- One slice of a rotating facade washing brush; 153 make a brush, so 7,650 a year.
- They thread onto a 30 mm square tube and must fill 1,220 mm without gaps. Collars at the ends press them together.
- Datum: the tube's axis. The glass is 320 mm away, and the strip should reach 70 to 100 mm beyond that. The housing's inside is 438 mm from the axis.
- The brush turns at 60 rpm, with up to 14 N m shared by the strips that touch the glass.
- Neighbouring strips must be able to point in different directions, in steps of 30 degrees, from one identical piece.
- It must be gentle on glass and live in water and detergent. Worn strips are replaced in the field.

At this number the piece should fall finished from one stroke, so I cut it from 8 mm closed-cell foam sheet with a steel-rule die. At 8 mm each, the 153 strips make 1,224 mm loose, and the collars squeeze out the last 4 mm. That is only 0.03 mm a strip, while foam sheet varies by some tenths: strips 0.3 mm thin would leave 153 x 0.3 - 4 = 42 mm open. So the fitter adds or leaves out strips until the loose stack stands up to 8 mm over 1,220 mm.

The bore is three 30 mm squares turned by 30 degrees, which leaves twelve points. The square tube's corners fit at any 30 degree step, so one shape serves every direction. Only strips with a tuft on the glass pass torque on. A tuft touches within 38 degrees either side of square to the glass, so about 65 of the 306 tufts do at a time, and each of their strips passes on 14 / 65 = 0.22 N m. That is 0.22 / (4 x 0.012) = 4.6 N at each corner of the tube, on 6.3 x 8 = 50 mm² of foam: 0.09 MPa, which calls for a firm foam. The 60 mm hub leaves 8.8 mm of foam outside the points.

Two tufts of three fingers reach 405 mm from the axis, 85 mm past the glass and 33 mm short of the housing. The tufts stand 165 degrees apart, not 180, so twelve settings give 24 directions. Fingers are 11 mm wide at the root and 9 mm at the tip, and bowed by 40 mm, so that they trail and the strips nest closely in the sheet.

CAD program (CadQuery, mm):

```python
"""Finger strip. A hub with two tufts of fingers; the square core drives it by the corners of its twelve-pointed bore."""

import cadquery as cq

BRUSH_D = 810
FOAM_T = 8
FINGERS, FINGER_STEP, FINGER_ROOT, FINGER_BOW = 3, 19, 12, 40  # side by side in each of a strip's two tufts, so that strips nest in the sheet
FINGER_W = (11, 9, 9)  # at root, middle and tip; a finger stands under its own weight
FINGER_HUB, HUB_NOTCH, TUFT_ANGLE = 60, 30, 165  # the hub goes on the core in steps of 30 degrees, so the tufts look 24 ways
CORE = 30
SIDES = (1, -1)


def finger():
    """One finger along x; it is bowed, so that it trails more toward the tip."""
    spine = [(FINGER_ROOT, 0), ((FINGER_ROOT + BRUSH_D / 2) / 2, -FINGER_BOW), (BRUSH_D / 2, 0)]
    leading, trailing = ([(x, y + s * w / 2) for (x, y), w in zip(spine, FINGER_W)] for s in (-1, 1))
    return (
        cq.Workplane("XY")
        .moveTo(*leading[0])
        .threePointArc(leading[1], leading[2])
        .lineTo(*trailing[2])
        .threePointArc(trailing[1], trailing[0])
        .close()
        .extrude(FOAM_T)
    )


strip = cq.Workplane("XY").circle(FINGER_HUB / 2).extrude(FOAM_T)
for s in SIDES:
    for i in range(FINGERS):
        y = (i - (FINGERS - 1) / 2) * FINGER_STEP
        strip = strip.union(finger().translate((0, y, 0)).rotate((0, 0, 0), (0, 0, 1), 90 + s * TUFT_ANGLE / 2))
for angle in range(0, 90, HUB_NOTCH):
    core = cq.Workplane("XY").rect(CORE, CORE).extrude(FOAM_T)
    strip = strip.cut(core.rotate((0, 0, 0), (0, 0, 1), angle))

result = strip
```
